Outer cover for the front of a robotic lawn mower; 50,000 a year. Datum: ground under the middle of the rear axle; x right, y forward, z up, in mm.

- Rests on six posts at (±97, 132, 251), (±97, 244, 240) and (±181, 390, 152), with Ø4.6 screw holes open from below.
- Leaves free a console 120 wide from y 49 to 299, and behind the nose a camera head 106 wide up to y 424.
- Clears the rear tyres: Ø240 about y 0, z 120, from x 189 outward.
- Covers the front end of the tail cover, which is about 240 wide and ends at about y 120 at its foot, from where its end slants back to y 70 at z 280.
- A bumper slides 8 through the front. Its band spans z 77 to 115, and z 70 to 141 in the middle. Its 100 N goes into the frame behind, not into this part.
- Under the bumper a rail of that frame, z 59 to 68, stands 0.3 behind this part's wall and backs it.
- Carries a light board, 16 × 80, on each shoulder at (±162, 304, 211), to be potted from inside.
- Sun, rain, hosing, branches. It is the face of the product.

The part is large, visible and always in the sun, so it is moulded in ASA, which keeps its colour without paint. The wall is 3.8 mm. The skirt leans in 1.5° for release, and a 12 mm blend joins it to the top.

Six posts hang from the inside, Ø9 at their tips. Each is cored right up to the wall, which limits sink marks on the white face. About 3.3 mm still remains round the core at the root, where 0.6 of the wall, 2.3 mm, is usual, so marks may show. Before the mould is made, the inside of the wall needs a groove 1.2 mm deep round each root.

Above and below the bumper the slot leaves about 1 mm at the sides and 2 mm at the nose, and its ends leave room for the 8 mm stroke. Its middle is formed by a slide from the front and its ends by slides from the sides; they meet at x = 185 mm. The side slides also form a shallow groove on each flank for a trim strip. Under the slot the skirt is only 11 mm high in the middle, so it leans on the frame's rail when it is knocked.

The rear edge is arched and stays about 15 mm off the tyre lugs. It laps 1 to 3 mm over the end of the tail cover. On each shoulder a bevelled pocket takes a lens. Under it a rim holds the resin round the light board; its drafts leave it about 0.7 mm thick at the outer front corner and 1.8 mm at the inner rear one.

The part in build123d (millimetres):

```python
"""Shell."""

import functools
import math
from build123d import *

SHELL_WALL = 3.8
SHELL_ROWS = [(40, 298, 90, 293, 118, 190, 0), (80, 297, 91, 291, 120, 190, 0), (115, 295, 92, 287, 136, 190, -3),
              (155, 291, 93, 281, 188, 176, -1), (200, 285, 95, 273, 240, 161, 6), (250, 276, 96, 262, 251, 153, 10),
              (300, 263, 97, 249, 251, 144, 14), (350, 247, 98, 233, 248, 135, 15), (395, 229, 100, 215, 240, 127, 15),
              (435, 210, 102, 196, 220, 124, 12), (470, 192, 105, 176, 190, 124, 7), (500, 171, 107, 155, 152, 126, 2),
              (528, 145, 109, 128, 148, 100, 0)]
SKIRT_Z = 58  # lower edge
SKIRT_PLAN = [(0, 521), (50, 521), (124, 507), (188, 473), (231, 421), (251, 362), (253, 290), (252, 224), (251, 192), (226, 175), (160, 129)]
SKIRT_WAIST = [(136, 112), (136, 30)]
SKIRT_DRAFT, SHELL_BLEND = 1.5, 12  # the blend joins top and skirt
SHELL_ARCH = [(54, 306, 0), (114, 203, 6), (130, 192, 10), (136, 112, 50), (170, SKIRT_Z, 30)]  # rear edge: y, z, radius
RECESS = [(63, 20, 0), (61, 440, 22)]  # the opening round console and camera head
VISOR_AT, VISOR_PITCH, VISOR_WIDTH, VISOR_DEPTH = (0, 440, 207), 26, 16, 3.5  # the bevel round its front end
WINDOW_AT, WINDOW_ROLL, WINDOW_PITCH = (162, 304, 211), 33, 11  # side light, on the right shoulder
WINDOW = [(-13, -58, 2), (13, -44, 4), (13, 44, 7), (-9, 58, 2)]
LENS_T, WINDOW_BEVEL, WINDOW_BEVEL_H = 2, [(-30, -80, 8), (30, -56, 10), (30, 76, 24), (-25, 102, 8)], 12
POTTING, POTTING_RIM = 4.8, 1.6  # depth of the resin, light board included, and nominal wall of the rim round it, which the drafts make 0.7 to 1.8
STRIP_Y, STRIP_Z, STRIP_H = (245, 363), (139, 120), 13  # side strip: rear and front end, height
STRIP_SUNK = 1
SHELL_POSTS = [(97, 132, 251), (97, 244, 240)]  # x, y and z of the tips of the four rear posts, right side
SHELL_FOOT = (181, 390, 152)  # the same for the front pair
BUMPER_TOP = [(104, 141), (128, 115), (270, 115)]
BUMPER_LOW = [(80, 70), (90, 77), (270, 77)]
BUMPER_END = [(380, 115), (404, 77)]  # its slanted ends: y, z
BUMPER_GAP = 0.6
BUMPER_TRAVEL = 8
BUMPER_SPLIT_X = 185  # where the shell's front slide meets its side slides
PILOT = 3.2
BOSS = 9
GRIP_DEPTH = 11.5
BOARD_T = 1.6
LIGHT, LIGHT_HOLE = (16, 80), (10, 60)  # the board, and the opening in which its LEDs stand
CUT = Mode.SUBTRACT
ACROSS = Plane.YZ  # outlines in (y, z), heights along x
ASTERN = Plane.XZ  # outlines in (x, z), heights along -y


def lean(height, draft):
    return abs(height) * math.tan(math.radians(draft))


def both(half):
    """A closed outline from its right half, which is listed counter-clockwise."""
    return [*half, *[(-p[0], *p[1:]) for p in reversed(half) if p[0]]]


def pair(spots):
    return [(s * p[0], *p[1:]) for p in spots for s in (1, -1)]


def oblong(u0, u1, v0, v1, r=0):
    return [(u0, v0, r), (u1, v0, r), (u1, v1, r), (u0, v1, r)]


def centred(size, r=2):
    return oblong(-size[0] / 2, size[0] / 2, -size[1] / 2, size[1] / 2, r)


def outline(corners, inset=0.0, z=0.0):
    """A wire through counter-clockwise corners (u, v, radius), set in by inset."""
    spots, runs = [Vector(c[0], c[1], z) for c in corners], []
    for k, p in enumerate(spots):
        a, b = (p - spots[k - 1]).normalized(), (spots[(k + 1) % len(spots)] - p).normalized()
        turn = math.atan2(a.cross(b).Z, a.dot(b))
        inward = Vector(-a.Y - b.Y, a.X + b.X).normalized()
        p += inward * inset / math.cos(turn / 2)
        if len(corners[k]) > 2 and corners[k][2]:
            r = max(corners[k][2] - math.copysign(1, turn) * inset, 0.4)
            reach, rise = r * math.tan(abs(turn) / 2), math.copysign(r / math.cos(turn / 2) - r, turn)
            runs.append((p - a * reach, p + inward * rise, p + b * reach))
        else:
            runs.append((p,))
    edges = []
    for run, after in zip(runs, runs[1:] + runs[:1]):
        edges += [Edge.make_three_point_arc(*run)] if len(run) == 3 else []
        edges.append(Edge.make_line(run[-1], after[0]))
    return Wire(edges)


def block(corners, z0, z1, draft=0.0, inset=0.0, at=Plane.XY):
    """The outline at z0, drawn to z1; it leans in by the draft."""
    if not draft:
        return at * Solid.extrude(Face(outline(corners, inset, z0)), (0, 0, z1 - z0))
    return at * Solid.make_loft([outline(corners, inset, z0), outline(corners, inset + lean(z1 - z0, draft), z1)], ruled=True)


def section(profile):
    """The half section of a round piece, from corners (r, z, radius)."""
    return Plane.XZ * Face(outline(profile))


def turned(profile, u=0, v=0, at=Plane.XY):
    """A body of revolution that stands at (u, v)."""
    return at * (Pos(u, v) * Solid.revolve(section(profile), 360, Axis.Z))


def peg(u, v, z0, z1, d, draft=0.7, at=Plane.XY):
    """A boss, or the core pin of a hole: d across at its tip z1, and wider by the draft at its root z0."""
    return turned([(0, z0), (d / 2 + lean(z1 - z0, draft), z0), (d / 2, z1), (0, z1)], u, v, at)


def flipped(solid):
    return solid.mirror(Plane.YZ)


def sides(*solids):
    return [*solids, *map(flipped, solids)]


def spline(points):
    """A cubic curve that is drawn toward its control points."""
    return Edge.make_bspline(points, [0] * 3 + list(range(len(points) - 2)) + [len(points) - 3] * 3, 3)


def screw_post(u, v, z, reach=40):
    """A post that hangs from a cover down to z, cored right up to the wall for a housing screw."""
    return peg(u, v, z + reach, z, BOSS) - peg(u, v, z, z + reach, PILOT - 2 * lean(reach - GRIP_DEPTH, 0.7))


def shell_net():
    """Control points of the right half of the shell's top, row by row from the middle outward."""
    net = []
    for y, top, cx, cz, lx, lz, bulge in SHELL_ROWS:
        crease, low = Vector(cx, y, cz), Vector(lx, y, lz)
        way = (low - crease).normalized()
        out = Vector(-way.Z, 0, way.X) * bulge
        roof = Vector(cx * 0.4, y, top)
        upper, lower = crease + (low - crease) * 0.35 + out * 1.1, crease + (low - crease) * 0.7 + out * 1.25
        net.append([roof, crease + (roof - crease).normalized() * 7, crease, crease + (upper - crease).normalized() * 7,
                    upper, lower, low, low + (low - lower).normalized() * 45])
    return net


@functools.cache
def shell_top(inset):
    net, wires = shell_net(), []
    for i, row in enumerate(net):
        points = []
        for j, p in enumerate(row):
            before = p - row[j - 1] if j else Vector(1, 0, 0)
            across = before.normalized() + (row[j + 1] - p if j + 1 < len(row) else before).normalized()
            normal = across.cross(net[min(i + 1, len(net) - 1)][j] - net[max(i - 1, 0)][j]).normalized()
            flat = Vector(normal.X, 0, normal.Z)
            points.append(p - flat * inset / flat.length**2)
        end = points[-1]
        foot = [end, Vector(end.X + 20, end.Y, 20), Vector(-end.X - 20, end.Y, 20), Vector(-end.X, end.Y, end.Z)]
        curve = spline([Vector(-p.X, p.Y, p.Z) for p in reversed(points)] + points)
        wires.append(Wire([curve, *(Edge.make_line(a, b) for a, b in zip(foot, foot[1:]))]))
    return Solid.make_loft(wires)


def skirt_line(inset, z):
    plan = [Vector(x, y, z) for x, y in [(-SKIRT_PLAN[1][0], SKIRT_PLAN[1][1]), *SKIRT_PLAN, *SKIRT_WAIST]]
    inset += (z - SKIRT_Z) * math.tan(math.radians(SKIRT_DRAFT))
    points = []
    for k in range(1, len(plan)):
        a = (plan[k] - plan[k - 1]).normalized()
        b = (plan[k + 1] - plan[k]).normalized() if k + 1 < len(plan) else a
        way = (a + b).normalized()
        points.append(plan[k] + Vector(way.Y, -way.X) * inset / way.dot(a))
    left = [Vector(-p.X, p.Y, z) for p in points]
    n = len(SKIRT_PLAN) + 1
    back = [points[n - 1], points[-1], left[-1], left[n - 1]]
    return Wire([spline(left[n - 1:0:-1] + points[:n]), *(Edge.make_line(a, b) for a, b in zip(back, back[1:]))])


@functools.cache
def skirt(inset):
    return Solid.make_loft([skirt_line(inset, SKIRT_Z - 10), skirt_line(inset, 310)], ruled=True)


@functools.cache
def shell_body(inset):
    """The shell as a solid; with an inset, the room under it."""
    return (shell_top(inset) & skirt(inset)).solid()


def shell_blend(count=48):
    """What the blend takes off the corner between top and skirt."""
    body, r, sections = shell_body(0), SHELL_BLEND + 0.1, []
    edge, faces = body.edges().sort_by(SortBy.LENGTH)[-2:].sort_by(Axis.Z)[-1], body.faces().filter_by(GeomType.BSPLINE).sort_by(SortBy.AREA)[-2:]
    for corner in (edge @ (k / count) for k in range(count + 1)):
        a, b = (face.normal_at(corner) for face in faces)
        centre = corner - (a + b) * SHELL_BLEND / (1 + a.dot(b))
        outside = [centre + a * r, centre + a * (r + 3), centre + b * (r + 3), centre + b * r]
        sections.append(Wire([Edge.make_three_point_arc(outside[-1], centre + (a + b).normalized() * r, outside[0]), *Wire.make_polygon(outside, close=False).edges()]))
    return Solid.make_loft(sections)


def shell_arch(shift=0):
    """All that lies behind and under the shell's lower edge."""
    return block([(-40, 20), (560, 20), (560, SKIRT_Z), *SHELL_ARCH[::-1], (-40, 306)], -300, 300, inset=-shift, at=ACROSS)


WINDOW_PLANE = Plane(Pos(WINDOW_AT) * Rot(-WINDOW_PITCH, 0, 0) * Rot(0, WINDOW_ROLL, 0))


def plan_of(corners, height):
    """Corners that lie so high over the window's plane, seen from above."""
    return [(*tuple(WINDOW_PLANE.from_local_coords(Vector(u, v, height)))[:2], r) for u, v, r in corners]


def scoop(grow=0.0):
    """The pocket in which a side light lies, and the bevel round it."""
    seat = block(plan_of(WINDOW, LENS_T / 2), 180, 250, -1.5, -0.1 - grow) & block(oblong(-40, 40, -90, 90), -grow, 6, at=WINDOW_PLANE)
    return seat + WINDOW_PLANE * Solid.make_loft([outline(WINDOW, -0.4 - grow / 2, LENS_T - grow), outline(WINDOW_BEVEL, -grow / 2, WINDOW_BEVEL_H - grow)], ruled=True)


def light_well(depth, wall=0.0):
    """The room under the shell in which a light board is potted; with a wall, the rim round it."""
    plan = plan_of(centred(LIGHT), -SHELL_WALL - BOARD_T / 2)
    return block(plan, 178, 230, -1 if wall else 1, -0.7 - wall if wall else -2) & block(oblong(-40, 40, -90, 90), 10 if wall else -SHELL_WALL, -SHELL_WALL - depth, at=WINDOW_PLANE)


def visor(grow=0.0):
    """The bevel round the front end of the recess."""
    (x, _, r), plane = RECESS[1], Plane(Pos(VISOR_AT) * Rot(-VISOR_PITCH, 0, 0))
    plan = oblong(-x, x, -150, 0, r)
    return plane * Solid.make_loft([outline(plan, 1, -VISOR_DEPTH - grow), outline(plan, -2 * VISOR_WIDTH, VISOR_DEPTH - grow)], ruled=True)


def bumper_opening():
    """The slot for the bumper: its middle is cut from the front, its ends from the sides."""
    middle = both([*BUMPER_LOW[:2], (BUMPER_SPLIT_X, BUMPER_LOW[2][1]), (BUMPER_SPLIT_X, BUMPER_TOP[2][1]), *BUMPER_TOP[1::-1]])
    (y0, z0), (y1, z1) = BUMPER_END
    end = [(y1 - BUMPER_TRAVEL, z1), (500, z1), (500, z0), (y0 - BUMPER_TRAVEL, z0)]
    return block(middle, -440, -600, inset=-BUMPER_GAP, at=ASTERN), block(end, BUMPER_SPLIT_X, 330, inset=-BUMPER_GAP, at=ACROSS)


def strip_outline():
    (y0, y1), (z0, z1), h = STRIP_Y, STRIP_Z, STRIP_H / 2
    return [(y0 + 3, z0 - h, 1.5), (y1 - 2, z1 - h, 1.5), (y1 + 1, z1 + h, 1.5), (y0 - 3, z0 + h, 1.5)]


def strip_groove():
    return block(strip_outline(), 230, 330, inset=-0.15, at=ACROSS) - skirt(STRIP_SUNK)


def window_hole():
    corners = [tuple(WINDOW_PLANE.from_local_coords(Vector(u, v, -SHELL_WALL / 2)))[:2] for u, v, _ in centred(LIGHT_HOLE)]
    return block([(*c, 2) for c in corners], 190, 240, 0.7, -0.2)


def recess():
    return block(both(RECESS), 195, 330, -0.7, 0.5)


def shell_room(inset):
    return shell_body(inset).cut(visor(inset), *sides(scoop(inset)))


with BuildPart() as shell:
    add(shell_body(0) - shell_blend())
    add(shell_room(SHELL_WALL).cut(*[screw_post(*spot) for spot in pair([*SHELL_POSTS, SHELL_FOOT])], *sides(light_well(POTTING + 1, POTTING_RIM))), mode=CUT)
    add([shell_arch(), recess(), visor()], mode=CUT)
    middle, end = bumper_opening()
    add([middle, *sides(end, strip_groove(), scoop(), light_well(POTTING + 2))], mode=CUT)
    add(sides(window_hole()), mode=CUT)

result = shell.part
```
